- Purpose: grip a glass bottle by its neck, just under the crown cap, and let it go again. Twelve work side by side in a packing head, so 6,000 are needed a year.
- Datum: the end face of an air-driven piston at rest. This ring-shaped face is 39.6 mm outside and 30.5 mm inside.
- Housing: a smooth plastic bore of 40 mm around the part, ending in a flat ledge 24 mm from the datum. The opening in the ledge is 30.5 mm.
- Motion: the piston pushes toward the ledge with about 550 N and travels up to 7 mm. Nothing else brings it back.
- Bottle: it enters through the ledge. Its cap is 28.8 mm across, must pass freely when the piston rests, and stops beyond the part, inside the hollow piston.
- The bottle must hang safely without scratches.
- Surroundings: water, spilt drink and traces of grease.

One rubber ring can be both gripper and return spring: squeezed endways inside a rigid bore, it can only bulge inward. I mould it in NBR of 40 Shore A, which stands water and grease and is soft enough to move under 550 N.

The ring is 24.4 mm high in a 24 mm space, so it holds the piston back with a slight preload. Its bore is moulded to 30 mm at the narrowest, which leaves the cap about 0.5 mm all round once the ring is fitted.

Rubber keeps its volume, here about 12.2 cm³. With the space shortened to 17 mm and the outside held at 40 mm, the bore must close to about 26 mm on average, and further at mid-height. That is 1.3 mm a side under the cap's edge, so the bottle hangs on its cap and not on friction alone.

The wall tapers from 4.9 mm at the piston to 4.2 mm at the ledge. This draft, on both faces, lets the ring leave a simple two-part mould. Full travel at 550 N and the life of the rubber remain to be tested.

CAD program (build123d, mm):

```python
"""Cuff, as moulded. Z runs from the piston to the ledge: the piston's end face at rest is z = 74, the ledge z = 98.

The ring is drawn unsqueezed, so it starts 0.4 below the piston's face.
"""

from functools import cache
from build123d import *

CUFF = [(15, 73.6), (19.9, 73.6), (19.6, 98), (15.4, 98)]


@cache
def make_cuff():
    with BuildPart() as cuff:
        with BuildSketch(Plane.XZ):
            Polygon(*CUFF, align=None)
        revolve(axis=Axis.Z)
    return cuff.part


result = make_cuff()
```
